Two shells hide the base joint of a bench magnifier's arm; this is the one on the far side, and it also carries the supply socket. Take x forward from the swivel axis, y up from the base's datum and z outward from the arm's mid-plane, where the shells meet. A steel plate's outer face lies at z = 12.5, with 6.9 mm holes at (34, 57) and (7, 82); its edge runs 2.3 mm inside the cover's outline. Behind them the near shell offers pilot holes, 2.4 mm at the mouth, for 2.9 by 25 mm screws, and its gate leaves a stub on the rim at (16, 26.8), which this shell's rim must clear. Screw heads on the plate reach z = 15.8. The socket has an 8 mm threaded barrel, a 10 mm flange and a 4 mm nut that must clear the plate; it sits at (21, 42), over a 16 mm hole. A 20.5 mm round post enters from below at x = 0, y = 25.5. The arm, 20.4 mm wide, leaves at the top and front and swings from 10 degrees behind upright to 71 degrees forward. The supply lead takes a tight turn round the screw boss at (34, 57) as its strain relief. Loads are only knocks, the plug's push and the lead's pull. Build 20,000 a year.

A closed, domed shape with bosses and a socket seat calls for injection moulding, and ABS is tough enough for knocks. The walls are 2 mm with 1 degree of draft, and the dome rises to z = 20.5, clear of the screw heads.

Two bosses reach through the plate's holes to the mid-plane and locate the cover, with 0.2 mm of play all round. Each widens to 9.4 mm at the plate's face, so the screws pull the cover against steel. Their heads sink into 6.2 mm counterbores that end at z = 14.5. The rim must not touch first: at the full 2 mm of wall, its draft would leave only 0.08 mm beside the plate's edge, less than a moulding of this size can be held to, and the cover might bind. The rim's inside is therefore relieved by 0.4 mm from the mid-plane up to z = 12.6, which leaves 0.48 mm beside the plate and a rim 1.6 mm thick. Relief of 0.2 mm would leave 0.28 mm, hardly more than the bosses' play.

The socket gets an 8.1 mm hole in a flat 2 mm panel, inside a 12 mm recess. The panel's back lies at z = 16.5, so the 4 mm nut ends at the plate's face.

Where the arm leaves, the rim stops at z = 12.6, just outside the plate. A half-round notch of 10.8 mm radius clears the post by about 0.6 mm.

The model, in CadQuery:

```python
"""Base cover far."""

import math
import cadquery as cq

BOSS_D = 6.4
CLEAR_D = 3.3
SINK_D = 6.4
GAP = 22
PLATE_T = 1.52
PLATE_OUT = GAP / 2 + PLATE_T
CAP_WALL = 2
CAP_TOP = 20.5
CAP_CURVE = 340
CAP_ROUND = 2
CAP_SEAT = 14.5
RIM_RELIEF = 0.4
BASE_Z, BASE_REAR = 25.5, -13
BASE_OUTLINE = [(BASE_REAR, BASE_Z, 2.5), (29, BASE_Z, 6), (51.5, 55, 70), (51.5, 84, 9.5), (18, 110.5, 9.5), (BASE_REAR, 74, 14)]
BASE_MOUTH = [(40, 67.5), (70, 67.5), (70, 130), (-5, 130), (-5, 103), (18, 80)]
BASE_SCREWS = [(34, 57), (7, 82)]
BASE_GATE = (16, BASE_Z + 1.3)
JACK_AT = (21, 42)
JACK_SEAT = 18.5
JACK_D = 8
JACK_ROOM = 16
SOCKET_OD = 19.8


def rounded(corners):
    points = [cq.Vector(x, y, 0) for x, y, _ in corners]
    face = cq.Face.makeFromWires(cq.Wire.makePolygon(points, close=True))
    for point, (_, _, radius) in zip(points, corners):
        corner = min(face.Vertices(), key=lambda v: (v.Center() - point).Length)
        face = face.fillet2D(radius, [corner])
    return face


def pegs(points, diameter, start, end, draft=0.6):
    """Drafted round bosses or holes, narrowest at start."""
    height = abs(end - start)
    peg = cq.Solid.makeCone(
        diameter / 2,
        diameter / 2 + height * math.radians(draft),
        height,
        dir=cq.Vector(0, 0, end - start),
    )
    return (
        cq.Workplane(origin=(0, 0, start))
        .pushPoints(points)
        .eachpoint(lambda loc: peg.moved(loc), useLocalCoordinates=True)
    )


def cap_body(outline, depth):
    """A joint cover's domed form, or what lies so deep under its skin."""
    face = rounded(outline)
    middle = face.Center()
    profile = cq.Workplane().add(face.outerWire()).toPending()
    if depth:
        profile = profile.offset2D(-depth)
    # The sphere's poles lie sideways, clear of the dome
    dome = cq.Workplane(
        cq.Plane(
            origin=(middle.x, middle.y, CAP_TOP - CAP_CURVE),
            xDir=(0, 0, -1),
            normal=(1, 0, 0),
        )
    ).sphere(CAP_CURVE - depth)
    body = profile.extrude(CAP_TOP + 1, taper=1).intersect(dome)
    if not depth:
        body = body.faces("%SPHERE").edges().fillet(CAP_ROUND)
    return body


def cap_mouth(mouth):
    """Where the rim stops at the plate, to let the arm out."""
    height = PLATE_OUT + 0.1
    return (
        cq.Workplane()
        .polyline(mouth)
        .close()
        .extrude(height + 2, taper=3)
        .intersect(cq.Workplane().box(400, 400, height, centered=(True, True, False)))
    )


bosses = (
    pegs([JACK_AT], JACK_ROOM, JACK_SEAT - CAP_WALL, CAP_TOP)
    .union(pegs(BASE_SCREWS, BOSS_D - 0.2, 0, CAP_TOP))
    .union(pegs(BASE_SCREWS, SINK_D + 3, PLATE_OUT, CAP_TOP))
    .intersect(cap_body(BASE_OUTLINE, CAP_WALL / 2))
)

# The rim stands clear of the plate's edge, so that the bosses locate the cover
relief = cap_body(BASE_OUTLINE, CAP_WALL - RIM_RELIEF).intersect(
    cq.Workplane().box(400, 400, PLATE_OUT + 0.1, centered=(True, True, False))
)

socket = (
    cq.Workplane("XZ", origin=(0, BASE_Z, 0))
    .circle(SOCKET_OD / 2 + 0.9)
    .extrude(2 * CAP_WALL, both=True)
)

result = (
    cap_body(BASE_OUTLINE, 0)
    .cut(cap_body(BASE_OUTLINE, CAP_WALL))
    .cut(relief)
    .cut(cap_mouth(BASE_MOUTH))
    .union(bosses)
    .cut(pegs([BASE_GATE], 1.8, 0.5, 0))
    .cut(pegs(BASE_SCREWS, SINK_D - 0.2, CAP_SEAT, CAP_TOP))
    .cut(pegs(BASE_SCREWS, CLEAR_D - 0.2, CAP_SEAT, 0, 0.5))
    .cut(pegs([JACK_AT], JACK_D + 4, JACK_SEAT, CAP_TOP, 10))
    .cut(pegs([JACK_AT], JACK_D + 0.1, JACK_SEAT, JACK_SEAT - CAP_WALL))
    .cut(socket)
)
```
